On top of a torch oscillator, the motor's leads and a sensor's wires meet the outside cable at a plug. Please design the cover over that spot.

Datum: the flat top of the oscillator, with the output shaft's centre below x 0, y 0.

The plug lies sunk in a well from x −18 to −3.5 and y −12.5 to 9.5. The sensor, 6 mm across, stands 2 mm proud at x −23, y 7.5. The motor's round housing, 36 mm at its foot, is centred at x 16.04, y 0; its leads come out on the −x side, 3.5 mm up. The cable arrives from above through an M10 × 1 gland at x −12, y 4.5, whose thread is 6 mm long. Tapped M3 holes are at x −22.5, y −8 and 17; they start 5 mm below the top, under clearance holes in the oscillator's lid.

The oscillator's top ends at x −28.5 and y 22. The cover sits close to the arc, in spatter. 300 a year.

Spatter rules out a thin plastic cap, so this is a small aluminium box milled from solid and powder coated.

It is 9 mm high: 6 mm of hollow under a 3 mm roof. The roof is tapped M10 × 1 for the gland, and the hollow takes the 3 mm of gland thread that comes through.

The hollow follows what lies under it. Its main part covers the well, except for a 0.5 mm strip that lies under the wall on the motor's side. A side pocket clears the sensor's head, and a 7 mm wide channel opens toward the motor for the leads. The outer walls are at least 1.5 mm thick.

One side is cut to a 36.6 mm circle, so the cover closes up to the motor housing with 0.3 mm of gap.

Both screws pass through solid metal over the full height, so tightening them cannot bend the roof.

The hollow side is milled first, then the outside.

The part in CadQuery (millimetres):

```python
"""Junction cover. Origin: its underside."""

from math import asin, cos, degrees, radians
import cadquery as cq

CLEARANCE = {3: 3.4, 4: 4.5, 5: 5.5, 6: 6.6, 8: 8.5}
SWING_SET = (0.8, 1, 9.6, 28, 8)


def lead_angle(gears):
    return degrees(asin(gears[0] * gears[1] / gears[2]))


def wheel_diameter(gears):
    return gears[0] * gears[3] / cos(radians(lead_angle(gears)))


def centres(gears):
    return (gears[2] + wheel_diameter(gears)) / 2


OSC_X = (-28.5, 34.5)
OSC_Y = (-20, 12)
OSC_COVER_T = 10
OSC_BACK = OSC_Y[1] + OSC_COVER_T
SWING_WORM_X = centres(SWING_SET)
JUNCTION_SCREWS = [(-22.5, -8), (-22.5, 17)]
GLAND_AT = (-12, 4.5)
JUNCTION_HEIGHT = 9
WELL = ((-18, -3.5), (-12.5, 9.5))
CAN_D = 35

(left, right), (near, _) = WELL

body = (
    cq.Workplane("XY", origin=(OSC_X[0], -15, 0))
    .box(-0.5 - OSC_X[0], OSC_BACK + 15, JUNCTION_HEIGHT, centered=False)
    .edges("|Z")
    .fillet(4)
)

can = cq.Workplane("XY", origin=(SWING_WORM_X, 0, 0)).circle((CAN_D + 1.6) / 2).extrude(JUNCTION_HEIGHT)

pocket = (
    cq.Workplane("XY")
    .polyline([
        (OSC_X[0] + 1.5, -3.5),
        (left - 0.5, -3.5),
        (left - 0.5, near - 0.5),
        (right - 0.5, near - 0.5),
        (right - 0.5, -3.5),
        (8, -3.5),
        (8, 3.5),
        (right - 0.5, 3.5),
        (right - 0.5, 12.5),
        (OSC_X[0] + 1.5, 12.5),
    ])
    .close()
    .extrude(JUNCTION_HEIGHT - 3)
    .edges("|Z")
    .edges("<X or <Y or >Y")
    .fillet(3.25)
)

screws = cq.Workplane("XY").pushPoints(JUNCTION_SCREWS).circle(CLEARANCE[3] / 2).extrude(JUNCTION_HEIGHT)

# A metric thread at its major diameter
gland = cq.Workplane("XY", origin=(*GLAND_AT, JUNCTION_HEIGHT)).circle(10 / 2).extrude(-3)

result = body.cut(can).cut(pocket).cut(screws).cut(gland)
```
